Under the moulded switch and fuse bases runs an earthed steel pan. The ends of live terminal screws come within 5.3 mm of it, where 600 V calls for 12.7 mm of air or a fixed barrier. Design that barrier.

Datum is the pan's centreline and its load end. The pan's flat top is 173.5 mm wide, between bends, and 277 mm long. M5 screws pass through at x ±76, at 27, 162.5 and 254.5 mm from the load end. Live screws stand at x -45, 0 and 45, in rows 27, 142 and 259.5 mm from that end.

The bases' feet rest on the barrier and the M5 screws clamp it, so it must not creep or crack. It stays indoors and dry, at up to 60 °C. 3,000 a year.

A flat sheet clamped under the bases does the job with no fixings of its own. Vulcanised fibre is tough under the bases' feet, insulates well when dry and cuts cleanly with a steel-rule die, which costs little for this volume.

It is 0.8 mm thick, so it takes up little height. The width is 168 mm, 2.75 mm inside the flat on each side, which keeps it off the pan's bend radii.

The length matches the pan's 277 mm. The critical place is the row of live screws at 259.5 mm: the sheet runs 17.5 mm past it, more than the 12.7 mm that air alone would need. Cutting it 5 mm shorter there would lose that.

Six 5.5 mm holes pass the M5 screws, which also locate the sheet. The corners are rounded to 3 mm.

The model, in build123d:

```python
"""Liner. The origin is on the pan's centreline and flat top, 142 mm from its load end; y runs away from that end, z up."""

from build123d import *

BACK = 39.5
PAN_Y = (-142, 135)
LINER_T = 0.8
LINER_W = 168
BOSS_X = 76
DECK_Z, CHAMBER = BACK + 52, 24
ROTOR = Vector(0, 60.5, DECK_Z + CHAMBER)  # the switch's rotor, from whose y the M5 screws are placed; its height has another zero and is not used
BOSS_Y = (-40, 52)
CLIP_GAP = 101.6
STOPS = 129
CLIP_W = 13.5
STOP_Y = -53.5
FUSE_Y = ROTOR.Y + STOP_Y - STOPS / 2
CLIP_Y = [FUSE_Y + side * (CLIP_GAP + CLIP_W) / 2 for side in (1, -1)]
M5 = 5.5
SWITCH_SCREWS = [Vector(x, ROTOR.Y + y) for x in (-BOSS_X, BOSS_X) for y in BOSS_Y]
LOAD_SCREWS = [Vector(x, CLIP_Y[1]) for x in (-BOSS_X, BOSS_X)]

with BuildPart() as p:
    with BuildSketch():
        with Locations((0, sum(PAN_Y) / 2)):
            RectangleRounded(LINER_W, PAN_Y[1] - PAN_Y[0], 3)
        with Locations(*SWITCH_SCREWS, *LOAD_SCREWS):
            Circle(M5 / 2, mode=Mode.SUBTRACT)
    extrude(amount=LINER_T)

result = p.part
```
